Staff see this white cover when they unload a hospital robot: it frames three drawer fronts and wraps round both rear corners. Heights are from the floor, other sizes from the robot's centre.

- Outline, shared with its neighbours: 268 mm to each face, sides crowned to 1,500 mm radius, corners 135 mm. It draws in by 1 mm a side at the lower edge and 11 mm at the top.
- A service cover ends below it at 385 mm; the top starts at 1,184.4 mm; side covers meet it 105 mm behind the centre. Seams are 0.6 mm, but 0.4 mm under the top.
- Drawer fronts: 400 × 207 mm, corners 14 mm, centred at 600, 810 and 1,020 mm.
- Four panel fittings with 16 mm barrels in a row at 430 mm, about 37 mm apart. One is pulled with 40 N.
- Held by six lugs bonded inside: at 400 mm one in each corner, at 1,153 mm two near the middle and one near each side seam.
- Wiped daily.
- 200 a year.

A frame 800 mm high would need a very large injection mould, too dear for 200 a year. I form it from white PC-ABS sheet, with a 2.5 mm wall, and rout the openings.

The shape suits forming. It is a shell 163 mm deep, open toward the robot's middle, and the crowned sides still lean by 4° at the side seams, so it comes off its tool.

The three drawer fronts share one opening. Separate ones would leave strips of less than 3 mm between the fronts, too weak to rout or to wipe. The opening is 405 × 632 mm with 14 mm corners, which leaves 2.5 mm round the stack. Below it a band of more than 100 mm stays whole, and there the four fittings sit in 16.5 mm holes. Left plain, that band would be too soft for the one that is pulled: it is held only at the corners, and its long edges would be free. Reckoned as a flat strip of 405 × 108 × 2.5 mm with clamped ends, at 2,300 MPa, it would give by about 43 mm at 40 N; its curve lessens that by an amount I haven't worked out. So both edges have a flange that reaches inward from the wall: 25 mm at the lower edge, across the width of the opening, and 15 mm at the opening, between its corners. The lower flange alone would let the band twist, and the pulled fitting, 44 mm above it, would still come out by about 12 mm. The plain wall beyond the flanges can't clamp so stiff a band, so I reckon its ends as hinged; even a flat one then gives by only about 4 mm, 2 mm in the flanges and 2 mm in the wall between them.

The lower flange leans down by 3° and the upper one leans up by as much, so that the cover still comes off its tool. A groove in the tool, where the opening is routed out, forms the upper one. The lowest drawer front clears it by 1.6 mm.

CAD program (CadQuery, mm):

```python
"""Rear surround. Heights are from the floor. It is drawn at the robot's front, toward -y, and turned half round the vertical axis to its place at the back."""

import math
import cadquery as cq


def sin(angle):
    return math.sin(math.radians(angle))


def cos(angle):
    return math.cos(math.radians(angle))


def tan(angle):
    return math.tan(math.radians(angle))


HALF, CROWN_R, CORNER_R = 268, 1500, 135  # the plan: a crowned square with round corners
CORNER_AT = (math.sqrt(2 * (CROWN_R - CORNER_R) ** 2 - (CROWN_R - HALF) ** 2) - CROWN_R + HALF) / 2
CROWN_ANGLE = math.degrees(math.asin(CORNER_AT / (CROWN_R - CORNER_R)))
SKIRT_Z = 77
SHELL_TOP = 1184
TAPER = 11  # the column draws in by this much a side at its top
WALL = 2.5
SEAM_Y = 105
SEAM = 0.6
SERVICE_TOP = 385  # the service cover at the back reaches this high
DRAWER_PITCH = 210
DRAWER_ZS = [600 + k * DRAWER_PITCH for k in range(3)]
FRONT_W = 400
FRONT_H = 207
FRONT_R = 14
HATCH = (FRONT_W + 5, 2 * DRAWER_PITCH + FRONT_H + 5)
FITTINGS = {"Charging socket": 177.9, "Power button": 179.3, "Reset button": 180.7, "Release body": 182.1}  # in a row under the drawers
FITTING_Z = 430
PANEL_D = 16
FORM_DRAFT = 3
LOW_FLANGE, SILL_FLANGE = (25, 34), (15, 27)  # how far each reaches in from the wall, and its end's angle round the plan


def taper(z):
    return TAPER * ((z - SKIRT_Z) / (SHELL_TOP - SKIRT_Z)) ** 2


def arc_of(angle):
    """Centre and radius of the plan's arc whose normal points that way: 0 is the front, 90 the left."""
    side = 90 * round(angle / 90)
    if abs(angle - side) <= CROWN_ANGLE:
        return ((HALF - CROWN_R) * sin(side), (CROWN_R - HALF) * cos(side)), CROWN_R
    return (math.copysign(CORNER_AT, sin(angle)), -math.copysign(CORNER_AT, cos(angle))), CORNER_R


def rim(angle, inset=0):
    (x, y), radius = arc_of(angle)
    return x + (radius - inset) * sin(angle), y - (radius - inset) * cos(angle)


def plan(inset, z):
    outline = cq.Workplane("XY", origin=(0, 0, z)).moveTo(*rim(-CROWN_ANGLE, inset))
    for side in range(0, 360, 90):
        outline = outline.threePointArc(rim(side, inset), rim(side + CROWN_ANGLE, inset))
        outline = outline.threePointArc(rim(side + 45, inset), rim(side + 90 - CROWN_ANGLE, inset))
    return outline.close().val()


def column(inset):
    """The white body as one solid, drawn in by inset."""
    heights = (SKIRT_Z - 30, (SKIRT_Z + SHELL_TOP) / 2, SHELL_TOP + 30)
    return cq.Workplane(obj=cq.Solid.makeLoft([plan(inset + taper(z), z) for z in heights]))


def end_skin(z0, z1):
    """The part of the white wall beyond the seam, between two heights."""
    box = (
        cq.Workplane("XY")
        .box(4 * HALF, 2 * HALF - SEAM_Y - SEAM / 2, z1 - z0, centered=(True, False, False))
        .translate((0, -2 * HALF, z0))
    )
    return column(0).intersect(box).cut(column(WALL))


def round_the_plan(section, start, end):
    """A section (inset, height) run round the plan between two angles."""
    turns = [side + s * CROWN_ANGLE for side in range(-90, 361, 90) for s in (-1, 1)]
    angles = [start, *(a for a in turns if start < a < end), end]
    ring = cq.Workplane("XY")
    for a, b in zip(angles, angles[1:]):
        radius = arc_of((a + b) / 2)[1]
        # the section's x points inward from the plan
        plane = cq.Plane(origin=(*rim(a), 0), xDir=(-sin(a), cos(a), 0), normal=(cos(a), sin(a), 0))
        piece = cq.Workplane(plane).polyline(section).close().revolve(b - a, (radius, 0), (radius, 1))
        ring = ring.add(piece)
    return ring.combine()


def band_flange(z, reach, end, lean):
    """It stiffens one edge of the band that holds the fittings; z is its underside at the wall, and lean is upward."""
    near, far = taper(z) + WALL / 2, taper(z) + WALL + reach
    rise = (far - near) * tan(lean)
    section = [(near, z), (far, z + rise), (far, z + rise + WALL), (near, z + WALL)]
    return round_the_plan(section, -end, end)


hatch = (
    cq.Workplane("XZ", origin=(0, 0, DRAWER_ZS[1]))
    .rect(*HATCH)
    .extrude(2 * HALF)
    .edges("|Y")
    .fillet(FRONT_R)
)
fitting_holes = (
    cq.Workplane("XZ")
    .pushPoints([(rim(a, WALL / 2)[0], FITTING_Z) for a in FITTINGS.values()])
    .circle(PANEL_D / 2 + 0.25)
    .extrude(2 * HALF)
)

result = (
    end_skin(SERVICE_TOP + SEAM, SHELL_TOP)
    .cut(hatch)
    .cut(fitting_holes)
    .union(band_flange(SERVICE_TOP + SEAM, *LOW_FLANGE, -FORM_DRAFT))
    .union(band_flange(DRAWER_ZS[1] - HATCH[1] / 2 - WALL, *SILL_FLANGE, FORM_DRAFT))
)
```
